A busway needs one protective earth conductor, 2,990 mm long, that carries no load current but must bear 10 kA for 0.1 s. It lies in a sleeve with a clear space 10.4 mm wide and 27.6 mm high, is gripped from inside by sprung contacts that enter from below and spread to 7.6 mm, and at both tips is squeezed by a joint over 40 mm, where it must be 27 mm high and 5.4 mm thick around a 3 mm filler plate with flush 3 mm rivets at 7 and 20 mm from the tip, 12 mm above the lower edge. An M5 clinch nut with a 6.4 mm shank, 110 mm from the front tip and 13.5 mm above the lower edge, is pressed outward into its right side by a 7.5 mm punch from the left, and bonds it to the housing; 10,000 a year.

The fault sets the section: 10,000 × √0.1 / 143 = 22 mm² of copper. Strip of 1.2 mm, roll formed into a channel 10 mm wide and 27 mm high, gives 70 mm² and leaves the 7.6 mm that the contacts need between the legs.

The ends are pressed in over a 9 mm taper, to 1.2 + 3 + 1.2 = 5.4 mm for the last 42 mm. The narrower section takes up less strip, 55.6 mm along its middle against 58.5 mm, so pressing alone would leave each leg 1.4 mm too long and the ends 28.4 mm high instead of 27 mm. Each leg's lower edge must therefore be notched 1.4 mm deep there before pressing, running out over the taper. Their rivet holes are countersunk, so the joint clamps flat faces.

The nut sits in a 6.4 mm hole in the right leg. An 8 mm hole opposite lets the punch through. This is the weakest section: 70 − 1.2 × (6.4 + 8) = 53 mm², still more than twice the need. The crown has 4.2 mm outer corners with a short flat between them.

CAD program (CadQuery, mm):

```python
"""Earth conductor. Origin: at mid-length, midway between the legs, 13.5 below the lower edge.
The front tip points to -Y, the crown to +Z, and the right side is at +X."""

import cadquery as cq

LENGTH = 2990  # from tip to tip
NOSE = 80  # from each tip to the front face of the housing's end flange
FACE = LENGTH / 2 - NOSE  # from mid-length to that face
BAR_W, BAR_BOTTOM, BAR_TOP = 10, 13.5, 40.5
EARTH_T, EARTH_R = 1.2, 4.2  # thickness and outer bend radius; 70 mm2
PRESSED_L, TAPER_L, PRESSED_R = 42, 9, 1
RIVET_HOLE = 3.1
SINK_D = 4.6
RIVET_Z = 25.5
RIVETS = (7, 20)  # from the tip
SPACER_T = 3
GRIP_Z = (21, 33)
BOND_Y, BOND_Z = 30 - FACE, sum(GRIP_Z) / 2
NUT_SHANK_D = 6.4
PUNCH_HOLE = 8  # in the left leg, for the punch that clinches the nut
ENDS = (-1, 1)

# The section of a conductor's end
TIP_W, TIP_R = SPACER_T + 2 * EARTH_T, PRESSED_R + EARTH_T

RIVET_Y = [end * (LENGTH / 2 - y) for end in ENDS for y in RIVETS]


def arch(workplane, width, bottom, top, radius):
    """An upright strip whose upper corners are rounded."""
    return (
        workplane.moveTo(-width / 2, bottom)
        .lineTo(width / 2, bottom)
        .lineTo(width / 2, top - radius)
        .tangentArcPoint((width / 2 - radius, top), relative=False)
        .lineTo(radius - width / 2, top)
        .tangentArcPoint((-width / 2, top - radius), relative=False)
        .close()
    )


def make_bar(grow, bottom):
    """A solid bar with pressed ends, its outside grown by so much at each side and above."""
    taper = LENGTH / 2 - PRESSED_L
    track = (BAR_W + 2 * grow, bottom, BAR_TOP + grow, EARTH_R + grow)
    nose = (TIP_W + 2 * grow, bottom, BAR_TOP + grow, TIP_R + grow)

    middle = arch(cq.Workplane("XZ"), *track).extrude(taper - TAPER_L, both=True)
    neck = arch(cq.Workplane("XZ", origin=(0, TAPER_L - taper, 0)), *track)
    neck = arch(neck.workplane(offset=TAPER_L), *nose).loft(ruled=True)
    tip = arch(cq.Workplane("XZ", origin=(0, -taper, 0)), *nose).extrude(PRESSED_L)
    end = neck.union(tip)
    return middle.union(end).union(end.mirror("XZ"))


conductor = make_bar(0, BAR_BOTTOM).cut(make_bar(-EARTH_T, 0))

for side in ENDS:
    leg = cq.Plane(origin=(side * TIP_W / 2, 0, RIVET_Z), xDir=(0, 1, 0), normal=(side, 0, 0))
    conductor = (
        conductor.copyWorkplane(cq.Workplane(leg))
        .pushPoints([(y, 0) for y in RIVET_Y])
        .cskHole(RIVET_HOLE, SINK_D, 90, depth=EARTH_T + 1)
    )

for side, size in zip(ENDS, (PUNCH_HOLE, NUT_SHANK_D)):
    conductor = conductor.cut(
        cq.Workplane("YZ", origin=(side * BAR_W / 2, BOND_Y, BOND_Z))
        .circle(size / 2)
        .extrude(BAR_W / 4, both=True)
    )

result = conductor
```
